In a medium-voltage circuit breaker, three rockers lift the contacts of the three poles. They all tilt on one fixed rod, which is the part wanted.

- Six frame plates, each 4 mm thick, carry the rod in 16 mm holes bored in line. Measured from the outer face of the leftmost plate, they begin at 0, 60, 133, 227, 300 and 360 mm.
- The rocker hubs have a 16 mm bore, are 40 mm long and are centred at 32, 182 and 332 mm.
- Each hub tilts 10 degrees per operation, for 10,000 operations.
- Each hub presses down with 5.9 kN while the breaker is closed: 3,100 N from the pole and 3,100 x 80/90 N from the linkage.
- The frame is welded, and its width over the plates may come out up to 1.5 mm large.
- The rod goes in from the left through a 17 mm hole. The frame's outer walls stand 28 mm beyond the end plates.
- Dry indoor air. 1,500 a year.

The middle rocker sets the diameter, because its plates stand 90 mm apart and the others only 56 mm. Half its load, 2,930 N, acts at an effective 35 mm, which bends a 16 mm rod with 2,930 x 35 / 398 = 258 MPa. C45 bears that. At 12 mm it would be about 600 MPa, beyond yield.

One straight bar serves all three hubs, so they share an axis. It is centreless ground to 15.95 mm, which leaves 0.05 mm of play in the bores, and zinc plated. The ends are turned with 1 mm chamfers that find their way through six plates and three hubs.

Nothing pushes the rod endways, so a clip at each end is enough. The 12 mm grooves lie outside the end plates, where the rod carries no bending. They are placed to leave 1.9 mm of end play on a frame of nominal width, so a frame that is 1.5 mm too wide still goes between the clips. The rod is 373.5 mm long.

CAD program (CadQuery, mm):

```python
"""Rocker rod, along z from left to right; z = 0 is the middle hub's centre, 182 mm from the outer face of the leftmost plate."""

import cadquery as cq

RUN = 0.05  # play of a running fit, off the shaft
CLIPS = {6: (5, 11, 0.7), 10: (8, 16, 1), 12: (9, 18.5, 1.1), 16: (12, 23, 1.3)}  # shaft: groove, outside and thickness of its DIN 6799 clip
CLIP_GAP = 0.2  # end play under a clip
WELD_PLAY = 1.5  # more of it on pins and rods that span the welded frame
FRAME_T = 4
WALL_A, WALL_D = [(x, x + FRAME_T) for x in (-122, 178)]  # both faces of each upright plate
ROCKER_LUG_X = (-WALL_D[1], -WALL_A[1])
PIVOT_D = 16


def groove(d, face, way=1):
    """The groove of a DIN 6799 clip that stands beyond a face on a shaft along z."""
    root, _, t = CLIPS[d]
    near, far = face + way * CLIP_GAP, face + way * (CLIP_GAP + t + 0.05)
    return (
        cq.Workplane("XY", origin=(0, 0, min(near, far)))
        .circle(d)
        .circle(root / 2)
        .extrude(abs(far - near))
    )


start = ROCKER_LUG_X[0] - WELD_PLAY
end = WALL_D[1]

rod = (
    cq.Workplane("XY", origin=(0, 0, start - 4))
    .circle((PIVOT_D - RUN) / 2)
    .extrude(end - start + 8)
    .edges("%CIRCLE")
    .chamfer(1)
    .cut(groove(PIVOT_D, start, -1))
    .cut(groove(PIVOT_D, end))
)

result = rod
```
